Design the tube of a dry electronics housing for 30 m depth, 0.3 MPa outside. Two go in each robot: 24 a year.

Lengths count from one end; the tube is 350 mm long. A cap enters each end 28 mm deep, its flange bearing on the end face. The cap is 193.3 mm in diameter for the first 10.5 mm, then 191.88. Two O-rings of 3 mm cord lie in grooves 187.3 mm across at the root, at 14 to 18 and 21 to 25 mm. Four M4 screws enter each cap radially, 7 mm from the end, at 45° and every 90° on.

Saddles grip the outside on 202.8 mm diameter at 65 to 85 and 265 to 285 mm. Inside, a tray slides through on one ring and two runners, 189.8 mm across.

It must resist sea water, stay light, and survive repeated opening.

Drawn 6061-T6 tube of 203.2 × 6.35 mm leaves a 190.5 mm bore, which passes the tray untouched. Only the ends and the outside are turned, half from each end, then it is anodised.

Each sealing land is 192 mm, so the cord is squeezed from 3 to (192 − 187.3) / 2 = 2.35 mm, or 22%. The first 10.5 mm opens to 193.6 mm. The rings stand 193.3 mm across, so they pass the screw holes there unsqueezed and uncut, then ride up a taper.

Between the saddles the outside is turned down to 197 mm to save weight, leaving 3.25 mm of wall. Hoop stress is 0.3 × 98.5 / 3.25 = 9 MPa. Buckling decides: the short-cylinder formula, with that wall taken over the full 350 mm, gives about 3.7 MPa, twelve times the load.

The 4.5 mm screw holes lie outside the seals.

The model, in build123d:

```python
"""Pressure tube."""

from collections import namedtuple
from build123d import *

PITCH = {3: 0.5, 4: 0.7, 5: 0.8, 6: 1, 8: 1.25, 10: 1.5, 12: 1.75, 16: 1.5, 30: 0.75, 32: 1.5, 56: 0.75}
CLEAR = {3: 3.4, 4: 4.5, 5: 5.5, 6: 6.6, 8: 9, 12: 13}
TUBE_Y = (-165, 185)
TUBE_D, TUBE_BORE, TUBE_LAND, TUBE_L = 203.2, 190.5, 192, TUBE_Y[1] - TUBE_Y[0]
CAP_SPIGOT = 28
CAP_SCREW_Z = 7
TUBE_MOUTH, MOUTH_L = 193.6, 10.5  # the O-rings pass the screw holes unsqueezed
TUBE_WAIST = (197, 92, TUBE_L - 92)  # turned down between the saddles to save weight: diameter, from, to
Bore = namedtuple("Bore", "at along d depth kind")


def outline(corners):
    """A face through corners (x, y) or (x, y, radius)."""
    with BuildSketch() as face:
        with BuildLine():
            Polyline(*[c[:2] for c in corners], close=True)
        make_face()
        for c in corners:
            if len(c) > 2:
                fillet(face.vertices().sort_by_distance((c[0], c[1], 0))[0], c[2])
    return face.sketch


def chamfered(profile):
    """The (radius, z) corners of a turned profile given as (diameter, z) or (diameter, z, chamfer)."""
    points, corners = [Vector(p[0] / 2, p[1]) for p in profile], []
    for k, p in enumerate(points):
        if len(profile[k]) > 2:
            corners += [p + (q - p).normalized() * profile[k][2] for q in (points[k - 1], points[(k + 1) % len(points)])]
        else:
            corners.append(p)
    return [(p.X, p.Y) for p in corners]


def turned(profile):
    """Revolves a profile about Z into the open part."""
    revolve(Plane.XZ * outline(chamfered(profile)), Axis.Z)


def groove(d, root, z0, z1):
    return [(d, z0), (root, z0), (root, z1), (d, z1)]


def seat(at, normal):
    return Plane(Vector(at), z_dir=Vector(normal)).location


def drill(holes):
    """Cuts holes into the open part; threads are plain, and blind ones end in their tap drill."""
    for d, depth, kind in dict.fromkeys(h[2:] for h in holes):
        core, deep = (d - PITCH[d], depth + 2 * PITCH[d]) if kind == "thread" else (d, depth)
        start = -2 if kind == "through" else -0.5 if kind in ("tap", "ream") else 0
        tip = 0.3 * core * (kind in ("thread", "blind"))
        shape = [(0, start), (d / 2, start), (d / 2, depth - start)] + [(core / 2, depth), (core / 2, deep)] * (kind == "thread") + [(0, deep + tip - start)]
        tool = Solid.revolve((Plane.XZ * outline(shape)).face(), 360, Axis.Z)
        add([seat(h.at, h.along) * tool for h in holes if h[2:] == (d, depth, kind)], mode=Mode.SUBTRACT)


def spot(frame, x=0, y=0, z=0):
    return (frame * Pos(x, y, z)).position


def aim(frame, x=0, y=0, z=0):
    return (spot(frame, x, y, z) - frame.position).normalized()


def into(frames, d, depth, kind="through"):
    """Holes along -Z of each frame."""
    return [Bore(f.position, aim(f, z=-1), d, depth, kind) for f in frames]


LAND_L = CAP_SPIGOT + 2
TUBE_END = [(TUBE_BORE, LAND_L + 2), (TUBE_LAND, LAND_L), (TUBE_LAND, MOUTH_L + 2.5), (TUBE_MOUTH, MOUTH_L), (TUBE_MOUTH, 0, 0.6), (TUBE_D - 0.4, 0, 0.5)]
TUBE = TUBE_END + groove(TUBE_D - 0.4, *TUBE_WAIST) + [(d, TUBE_L - z, *edge) for d, z, *edge in TUBE_END[::-1]]
CAP_SCREW_ANGLES = (45, 135, 225, 315)


def radial(d, z, angles):
    return [Rot(0, 0, a) * seat((d / 2, 0, z), (1, 0, 0)) for a in angles]


TUBE_HOLES = into(radial(TUBE_D - 0.4, CAP_SCREW_Z, CAP_SCREW_ANGLES) + radial(TUBE_D - 0.4, TUBE_L - CAP_SCREW_Z, CAP_SCREW_ANGLES), CLEAR[4], 6)

with BuildPart() as tube:
    turned(TUBE)
    drill(TUBE_HOLES)

result = tube.part
```
